Please design the piece that fixes a frameless motor to the back of a hollow reducer in a robot joint. Heights count from the reducer's back face.

The reducer has a recess 50 across and 2 deep, and four M3 threads, 8 deep, on a 58 circle. Its turning input, 40 across, stands 6 out of the back. A rotor shaft 44 across begins at height 3.

The motor's sleeve is 84 across and seats at height 11, with a 70.96 spigot that reaches down to 8. Four M3 screws on a 77 circle come through it, and their tips end at height 5. The winding begins at height 9 and spans diameters 54 to 65.

The finished motor must slide through an 86 mm bore. Peak motor torque is 3.5 N m. It is dry inside. Two per robot, 600 a year.

Everything here is concentric, and rotor and stator depend on it, so I turn the flange from 6061 bar and drill it afterwards.

A 49.96 spigot, 1.8 long, centres it in the reducer's recess without touching bottom. The 46 bore clears the 40 mm input by 3 mm all round and the 44 mm shaft by 1.

The floor is 4 thick. The heads of the four reducer screws end at height 7, which leaves 2 mm under the winding. Above the floor a 71 recess takes the winding's end and then centres the sleeve's spigot.

The rim is 84 across, so it passes the 86 bore, and 6.5 thick. That is just enough for M3 threads on the 77 circle. They are tapped right through the 11 mm height, and the long screws engage 6 mm, two diameters.

The part in build123d (millimetres):

```python
"""Motor flange."""

import math
from collections import namedtuple
from build123d import *

WAYS = {"+x": ((1, 0, 0), (0, 1, 0)), "-x": ((-1, 0, 0), (0, -1, 0)), "+y": ((0, 1, 0), (-1, 0, 0)),
        "-y": ((0, -1, 0), (1, 0, 0)), "+z": ((0, 0, 1), (1, 0, 0)), "-z": ((0, 0, -1), (1, 0, 0))}
PURGE_D, OUTLET_D, MONITOR_D = 9.73, 16, 20  # ports G1/8, M16 x 1.5 and M20 x 1.5
PITCH = {3: 0.5, 4: 0.7, 5: 0.8, 6: 1, 8: 1.25, 10: 1.5, 12: 1.75, PURGE_D: 0.907, OUTLET_D: 1.5, MONITOR_D: 1.5}
CLEAR = {3: 3.4, 4: 4.5, 5: 5.5, 6: 6.6, 8: 9, 12: 13.5}
TAP_DRILL = {3: 2.5, 4: 3.3, 5: 4.2, 6: 5, 8: 6.8, 10: 8.5, 12: 10.2, PURGE_D: 8.8, OUTLET_D: 14.5, MONITOR_D: 18.5}
RUN_OUT = 2  # pitches of drilled hole under a blind thread
LEAD_IN = 0.5
PLAY = 0.04  # a spigot is this much under its seat
SLOT_PLAY = 1  # a dowel that only clocks a piece stands in a slot that is this much longer than wide
Holes = namedtuple("Holes", "kind d face spots depth")


def facing(way, x=0, y=0, z=0):
    """The face through a point that looks along an axis."""
    return Plane((x, y, z), x_dir=WAYS[way][1], z_dir=WAYS[way][0])


def polar(radius, angle, x=0, y=0):
    return x + radius * math.cos(math.radians(angle)), y + radius * math.sin(math.radians(angle))


def circle_of(count, across, start=0):
    return tuple(polar(across / 2, start + k * 360 / count) for k in range(count))


UNIT_PILOT = 50
UNIT_MOTOR_SPOTS = circle_of(4, 58, 45)
PACK_D = 84
PACK_FLOOR = 4
PACK_JOINT = 11
PACK_PILOT = 71
PACK_SPOTS = circle_of(4, 77, 45)
MOTOR_FLANGE_HOLES = {
    "reducer": Holes("plain", CLEAR[3], facing("-z"), UNIT_MOTOR_SPOTS, PACK_FLOOR),
    "housing": Holes("tapped", 3, facing("-z"), PACK_SPOTS, PACK_JOINT)}


def stepped(*steps):
    """Corners (radius, z) of a turned face from its steps (diameter, from z, to z)."""
    return [(d / 2, z) for d, low, high in steps for z in (low, high)]


Turned = namedtuple("Turned", "outside inside rounds", defaults=[{}])
MOTOR_FLANGE = Turned(stepped((UNIT_PILOT - PLAY, -1.8, 0), (PACK_D, 0, PACK_JOINT)),
                      stepped((46, -1.8, PACK_FLOOR), (PACK_PILOT, PACK_FLOOR, PACK_JOINT)))


def slab(sketch, face, start, end):
    """A sketch laid on a face and drawn out between two heights above it."""
    return Solid.extrude(sketch.face().moved(face.offset(start).location), face.z_dir * (end - start))


def spun(face, corners):
    """A solid of revolution about a face's normal, from corners (radius, height)."""
    with BuildPart() as solid:
        with BuildSketch(Plane.XZ):
            with BuildLine():
                Polyline((0, corners[0][1]), *corners, (0, corners[-1][1]), close=True)
            make_face()
        revolve(axis=Axis.Z)
    return solid.part.moved(face.location)


def broken(corners, spared=(), size=LEAD_IN):
    """An anticlockwise outline with a chamfer at each square outer corner that isn't spared."""
    out = []
    for a, b, c in zip(corners[-1:] + corners[:-1], corners, corners[1:] + corners[:1]):
        back, on = Vector(a) - Vector(b), Vector(c) - Vector(b)
        if b[0] > 0 and b not in spared and min(back.length, on.length) > 0.9 and on.normalized().cross(back.normalized()).Z > 0.9:
            edge = size if min(back.length, on.length) > 2 else 0.3
            out += [tuple(Vector(b) + way.normalized() * edge)[:2] for way in (back, on)]
        else:
            out.append(b)
    return out


def half_section(turned):
    return broken(turned.outside + turned.inside[::-1], turned.rounds)


def dowel_slot(width, spot):
    with BuildSketch() as outline:
        with Locations(spot):
            SlotCenterToCenter(SLOT_PLAY, width, rotation=math.degrees(math.atan2(spot[1], spot[0])))
    return outline.sketch


def drill(patterns):
    """Cuts hole patterns from the piece being built."""
    for kind, d, face, spots, depth in patterns.values():
        if kind == "slot":
            add([slab(dowel_slot(d, spot), face, -depth, 0) for spot in spots], mode=Mode.SUBTRACT)
            continue
        corners = [(d / 2, 0), (d / 2, -depth)]
        if kind == "blind":
            corners += [(TAP_DRILL[d] / 2, -depth), (TAP_DRILL[d] / 2, -depth - RUN_OUT * PITCH[d])]
        if kind == "coned":
            corners[1:] = [(d / 2, -depth - 0.5), (d / 2 - 0.1, -depth - 0.5), (0.1, -depth - 0.4 - 0.3 * d)]
        hole = spun(Plane.XY, corners)
        with Locations(*[face.location * Pos(spot) for spot in spots]):
            add(hole, mode=Mode.SUBTRACT)


turned = MOTOR_FLANGE
holes = MOTOR_FLANGE_HOLES

with BuildPart() as piece:
    with BuildSketch(Plane.XZ) as section:
        Polygon(*half_section(turned), align=None)
        for corner, radius in turned.rounds.items():
            fillet(section.vertices().sort_by_distance((*corner, 0))[0], radius)
    revolve(axis=Axis.Z)
    drill(holes)

result = piece.part
```
